To lift a robot arm off its pedestal, a truck's tines enter two pockets on the arm's base. Each pocket has two upright mild steel frames, and this part is the surface between them that a tine lifts against.

- The frames' inner faces are 117.3 mm apart.
- Each frame has an opening 166 mm wide. The lifting surface must be flush with the opening's upper edge, over its full width.
- The frames reach 27 mm above that edge.
- The arm and its tool weigh 1,130 kg, shared by two pockets. Allow double for a jolt.
- Steel tines will scrape it; it's used a few times in the robot's life.
- 120 a year.

Each pocket lifts 565 kg, or 11 kN with the jolt. The worst case is a tine that bears only on the middle of this plate, so I size it as a beam of 117.3 mm between the frames. At 12.7 mm thick the stress is 11,000 × 117.3 / 4 over 166 × 12.7² / 6, which is 72 MPa. S235 carries that well and welds to the frames.

The shape is a bare rectangle of 117.3 × 166 mm, laser-cut. It fills the gap between the frames, so the weld runs along both ends, and its width matches the opening, so a tine finds no step at the sides. It takes up less than half of the 27 mm that the frames offer above the opening. Tumbling breaks its edges before welding and painting.

The model, in build123d:

```python
"""Pocket roof. The fork lifts against this plate, between the two frames."""

import math
from build123d import *

def corners(width, height, centre=(0, 0)):
    return tuple((centre[0] + i * width / 2, centre[1] + j * height / 2) for i, j in ((1, 1), (-1, 1), (-1, -1), (1, -1)))


POCKET_PLATE = 12.7
POCKET_SPAN = 130
POCKET_WINDOW = (166, 76)


def outline(points):
    """A polygon; a third number rounds that corner."""
    with BuildSketch() as sketch:
        with BuildLine():
            Polyline(*[p[:2] for p in points], close=True)
        make_face()
        for x, y, radius in (p for p in points if len(p) == 3):
            fillet(sketch.vertices().sort_by_distance((x, y, 0))[0], radius)
    face = sketch.sketch.face()
    return face if face.normal_at().Z > 0 else -face


def rectangle(width, height, radius=0, centre=(0, 0)):
    return outline([(*p, radius) if radius else p for p in corners(width, height, centre)])


def pad(sketch, plane, start, end, mode=Mode.ADD, taper=0):
    """Extrudes a sketch between two heights over a plane."""
    extrude(plane.offset(start) * sketch, amount=abs(end - start), dir=plane.z_dir * math.copysign(1, end - start), taper=taper, mode=mode)


with BuildPart() as roof:
    pad(rectangle(POCKET_SPAN - POCKET_PLATE, POCKET_WINDOW[0]), Plane.XY, 0, POCKET_PLATE)

result = roof.part
```
